This is the treat door in the domed top of a pet robot. It continues the dome's supplied surface and closes an oval opening 119 long and 134.5 wide, centred at x −54.5 (x forward, z up from the floor). The opening's edge is a cone that widens upward.

Underneath, it takes:
- a hinge arm with its top face at z 134.5, by 2.2 screws at (−11, ±5) and (−23, 0);
- a liner, by three 2.2 screws on a 16 radius round (−50, 0), at 60, 180 and 300°, seat at z 128.5;
- two magnets, 6 × 3, at (−79, ±48), each closed by a 1.2 thick cap that rests on a deck at z 111.

A finger reaches under the rear edge from a recess 24 wide. A pet may lean on it with 100 N, and the 1.2 kg robot may be lifted by it. We need 30,000 a year.

The lid is seen from above and leaned on, so it is moulded in PC-ABS with a 2.5 mm wall that follows the dome. Its edge is bevelled to the opening's cone with a gap of 0.35 mm in plan. Across the seam that is 0.35 mm at the front and 0.63 mm at the sides and rear, where the dome is steep: narrow enough to look flush, and free as soon as the lid rises.

Everything else stands on the underside, in the direction of draw. Three posts reach the hinge arm and three the liner, each cored for a thread-forming screw. Two posts 8.8 mm across hold the magnets and end at z 112.2, so that the caps meet the deck and carry the leaning load there. Above each magnet the post is hollow, since a solid one would leave a sink mark on the outside.

A lip 10 mm wide hangs under the rear edge to 0.4 mm above the deck's level and gives the finger something to pull.

The part in FreeCAD (millimetres):

```python
"""Lid."""

import math

import FreeCAD as App
import Part
from FreeCAD import Vector

WALL = 2.5
RIB_DRAFT, PIN_DRAFT = 0.75, 0.6
SMALL = 2.2  # thread-forming screws
BOSS = {SMALL: 4.6}
AXLE_Z, SEAM_Z, CROWN_Z = 49, 56, 147
NOSE_X, TAIL_X, BODY_W = 72, -131, 169
EGG = 0.08  # how much fuller the tail is than the nose
CROWN_BACK = (4, 11)  # the dome leans back, with the square and the fourth power of its height
FULLNESS = (0.04, 0.73, 0.23)  # how it closes with height, its square and its fourth power
FENDER_Y, FENDER_R, FENDER_FLARE = 92, 67.5, 8
BLEND_REAR, BLEND_TOP, BLEND_FRONT = 15, 25, 12
LID_X, LID_L, LID_W, LID_EGG, LID_GAP = -54.5, 119, 133, -0.3, 0.35
SEAT_APEX = Vector(-50, 0, 65)  # the lid's seat is a cone from here
DECK_Z = 111
NAIL_X, NAIL_W = LID_X - LID_L / 2 - 0.2, 10  # a lip under the lid's rear edge, for the finger
MAGNETS, MAGNET_D, MAGNET_H, MAGNET_SKIN, MAGNET_BOSS = [(-79, -48), (-79, 48)], 6, 3, 1.2, 8.8
TONGUE_D, TONGUE_H = 7.5, 0.6  # locates a magnet's cap for welding
LINER_TOP = 128.5
LINER_SCREW_R = 16
PIVOT_D = 4
PAD_Z = 130.5
LID_SCREWS = [(-11, -5), (-11, 5), (-23, 0)]
BOX_X = -50


def sin(angle):
    return math.sin(math.radians(angle))


def cos(angle):
    return math.cos(math.radians(angle))


def tan(angle):
    return math.tan(math.radians(angle))


def polar(r, angle):
    return r * cos(angle), r * sin(angle)


LINER_SCREWS = [(BOX_X + x, y) for x, y in (polar(LINER_SCREW_R, angle) for angle in (60, 180, 300))]


def posts(places, root, tip, d):
    """Round bosses, d across at the tip and thicker toward the root."""
    high = abs(tip - root)
    return [Part.makeCone(d / 2 + high * tan(RIB_DRAFT), d / 2, high, Vector(x, y, root), Vector(0, 0, tip - root)) for x, y in places]


def pilot(x, y, mouth, end, screw):
    """A deep hole for a thread-forming screw, from a drafted pin, with a lead-in at the mouth."""
    r, depth = 0.4 * screw, min(end - mouth, 7 * screw)
    return [
        Part.makeCone(r + 0.3, r, 0.3, Vector(x, y, mouth)),
        Part.makeCone(r, r - depth * tan(PIN_DRAFT), depth - 0.3, Vector(x, y, mouth + 0.3)),
    ]


def egg(x0, x1, width, fuller, count=32):
    """Plan points of an egg from x0 to x1, whose back is fuller than its front, or its front than its back where fuller is negative, as for the lid."""
    turns = [360 * k / count for k in range(count)]
    return [((x0 + x1) / 2 + (x1 - x0) / 2 * cos(t), width / 2 * sin(t) / math.sqrt(1 + fuller * cos(t))) for t in turns]


def spline(points, start, end):
    """A cubic spline through evenly timed points, with these velocities at its ends."""
    last = len(points) - 1
    ways = [start] + [Vector() for _ in range(last - 1)] + [end]
    for _ in range(40):
        for k in range(1, last):
            ways[k] = ((points[k + 1] - points[k - 1]) * 3 - ways[k - 1] - ways[k + 1]) * 0.25
    poles = [points[0], points[0] + start * (1 / 3)]
    poles += [points[k] * 2 - ways[k] * (2 / 3) - points[k - 1] - ways[k - 1] * (1 / 3) for k in range(1, last)]
    poles += [points[last] - end * (1 / 3), points[last]]
    curve = Part.BSplineCurve()
    curve.buildFromPolesMultsKnots(poles, [4] + [1] * (last - 1) + [4], [float(k) for k in range(last + 1)], False, 3)
    return curve.toShape()


def ring(points):
    """A smooth closed outline through points that mirror about XZ, in a left and a right half."""
    half, points = len(points) // 2, points + points[:1]
    ahead = (points[1] - points[-2]) * 0.5
    astern = (points[half + 1] - points[half - 1]) * 0.5
    return Part.Wire([spline(points[:half + 1], ahead, astern), spline(points[half:], astern, ahead)])


def dome_size(x, y, z):
    """1 on the dome, less inside it."""
    w = (z - SEAM_Z) / (CROWN_Z - SEAM_Z)
    u = (2 * (x + CROWN_BACK[0] * w**2 + CROWN_BACK[1] * w**4) - NOSE_X - TAIL_X) / (NOSE_X - TAIL_X)
    return math.sqrt(max(u * u + (2 * y / BODY_W) ** 2 * (1 + EGG * u) + FULLNESS[0] * w + FULLNESS[1] * w**2 + FULLNESS[2] * w**4, 0))


def skin_gap(x, y, z, step=0.001):
    """How far a point lies outside the dome, the fender cones and the blend between them."""
    size, r = dome_size(x, y, z), max(math.hypot(x, z - AXLE_Z), 1)
    dome = (size - 1) * step / max(math.hypot(dome_size(x + step, y, z) - size, dome_size(x, y + step, z) - size, dome_size(x, y, z + step) - size), 1e-9)
    fender = r - FENDER_R + (FENDER_Y - abs(y)) * tan(FENDER_FLARE)
    blend = BLEND_TOP + (BLEND_FRONT - BLEND_REAR) / 2 * x / r + ((BLEND_FRONT + BLEND_REAR) / 2 - BLEND_TOP) * (x / r) ** 2
    return min(dome, fender) - blend / 6 * max(1 - abs(dome - fender) / blend, 0) ** 3


def on_skin(start, way, depth=0):
    """Where a line from inside comes within depth of the skin."""
    near, far = 0, 150
    for _ in range(28):
        middle = (near + far) / 2
        if skin_gap(*(s + w * middle for s, w in zip(start, way))) < -depth:
            near = middle
        else:
            far = middle
    return Vector(*start) + Vector(*way) * near


def skin_section(angle, depth, count=24):
    """The outline in a plane through the axle, from fender to fender, its points closest at the fenders' outer ends."""

    def point(t):
        return on_skin((0, 0, AXLE_Z), (cos(angle) * math.cos(t), math.sin(t), sin(angle) * math.cos(t)), depth)

    step = math.atan2(FENDER_Y + 5, FENDER_R - depth) / 40
    fine = [point(k * step) for k in range(41)]
    run = [0]
    for a, b in zip(fine, fine[1:]):
        run.append(run[-1] + (b - a).Length)
    left = []
    for k in range(count + 1):
        s = run[-1] * (1.59 * k / count - 0.6 * (k / count) ** 2)
        i = max(j for j in range(40) if run[j] <= s)
        left.append(point(step * (i + (s - run[i]) / (run[i + 1] - run[i]))))
    points = [Vector(p.x, -p.y, p.z) for p in left[:0:-1]] + left
    corners = [points[-1], *(Vector(cos(angle), p.y, AXLE_Z + sin(angle)) for p in (points[-1], points[0])), points[0]]
    curve = Part.BSplineCurve()
    curve.interpolate(Points=points, Parameters=[float(k) for k in range(len(points))])
    return Part.Wire([curve.toShape()] + Part.makePolygon(corners).Edges)


def skin(depth):
    """All that lies above the axle and deeper than depth under the skin."""
    return Part.makeLoft([skin_section(angle, depth) for angle in range(0, 181, 6)], True, False, False, 8)


def lid_plan(inset):
    return egg(LID_X - LID_L / 2 + inset, LID_X + LID_L / 2 - inset, LID_W - 2 * inset, LID_EGG)


def lid_seat(inset):
    """The cone through the lid's seam."""
    seam = [on_skin((x, y, SEAM_Z), (0, 0, 1)) - SEAT_APEX for x, y in lid_plan(inset)]
    return Part.makeLoft([ring([SEAT_APEX + p * ((z - SEAT_APEX.z) / p.z) for p in seam]) for z in (DECK_Z + 0.2, CROWN_Z + 3)], True, True)


def under_skin(x, y, depth):
    return on_skin((x, y, SEAM_Z), (0, 0, 1), depth).z


def lid_blank():
    """The lid's edge and underside, before the skin closes it."""
    foot = DECK_Z + MAGNET_SKIN
    pad = PAD_Z + PIVOT_D
    blank = lid_seat(LID_GAP).cut(skin(WALL))
    nail = Part.makeBox(3, NAIL_W, 8.6, Vector(NAIL_X, -NAIL_W / 2, DECK_Z + 0.4))
    bosses = posts(LID_SCREWS, CROWN_Z, pad, BOSS[SMALL]) + posts(LINER_SCREWS, CROWN_Z + 1, LINER_TOP, BOSS[SMALL]) + posts(MAGNETS, foot + 14, foot, MAGNET_BOSS)
    blank = blank.multiFuse([nail] + bosses).removeSplitter()
    for places, z in ((LID_SCREWS, pad), (LINER_SCREWS, LINER_TOP)):
        for x, y in places:
            for hole in pilot(x, y, z, under_skin(x, y, WALL - 0.2), SMALL):
                blank = blank.cut(hole)
    for d, high in ((MAGNET_D + 0.1, MAGNET_H), (TONGUE_D, TONGUE_H)):
        for x, y in MAGNETS:
            blank = blank.cut(Part.makeCylinder(d / 2, high, Vector(x, y, foot)))
    core = skin(WALL - 0.3)
    for post in posts(MAGNETS, foot + 2, foot + 12, MAGNET_D - 1.6):
        blank = blank.cut(post.common(core))
    return blank


lid = lid_blank().common(skin(0)).removeSplitter()

result = lid
Part.show(result)
```
